Every one of 150 electric and pneumatic bench presses a year must carry its maker's data, such as voltage, current and air pressure, where it can be read from the front and lasts as long as the machine. The place is the top of a 4 mm steel base plate between two arms that spread forward, centred 170 mm in front of the machine's pivot, where four 3.4 mm holes wait on a rectangle 78 mm wide and 56 mm deep. The base plate ends 216 mm in front of the pivot, and the arms leave 102 mm of width at 130 mm from it and more further forward; the plate bears no load but is wiped and knocked.

This plate only has to stay put and stay legible. I chose 1 mm aluminium 5052, laser cut and tumbled to take off the burrs.

It measures 88 x 66 mm, which puts its edge 5 mm outside the hole centres all round. The head of a 3.2 mm blind rivet has a radius of 3.2 mm, so it sits wholly on the plate with 1.8 mm to spare. Rivets suit a plate that should never come off.

The four holes are 3.3 mm. The front edge lies 13 mm behind the edge of the base plate, and the rear corners clear the arms by more than 10 mm. Corners have a 2 mm radius, so they do not catch a cloth.

The part is the blank; its lettering is no part of the shape.

The model, in build123d:

```python
"""Rating plate. The origin is the middle of its underside; z points up, the front is -y, and the machine's pivot lies at y = 170."""

from build123d import *

SIDES = (1, -1)
RATING_SIZE = (88, 66)
RATING_PITCH = (78, 56)
DOWN = (Align.CENTER, Align.CENTER, Align.MAX)


def grid(pitch, x=0, y=0):
    return [(x + a * pitch[0] / 2, y + b * pitch[1] / 2) for a in SIDES for b in SIDES]


def drill(d, points, plane=Plane.XY, depth=None):
    """Holes in the part being built: right through, or from the plane down to depth."""
    with Locations(*[plane.location * Pos(*p) for p in points]):
        Cylinder(d / 2, depth or 2000, align=DOWN if depth else Align.CENTER, mode=Mode.SUBTRACT)


with BuildPart() as plate:
    with BuildSketch():
        RectangleRounded(*RATING_SIZE, 2)
    extrude(amount=1)
    drill(3.3, grid(RATING_PITCH))

result = plate.part
```
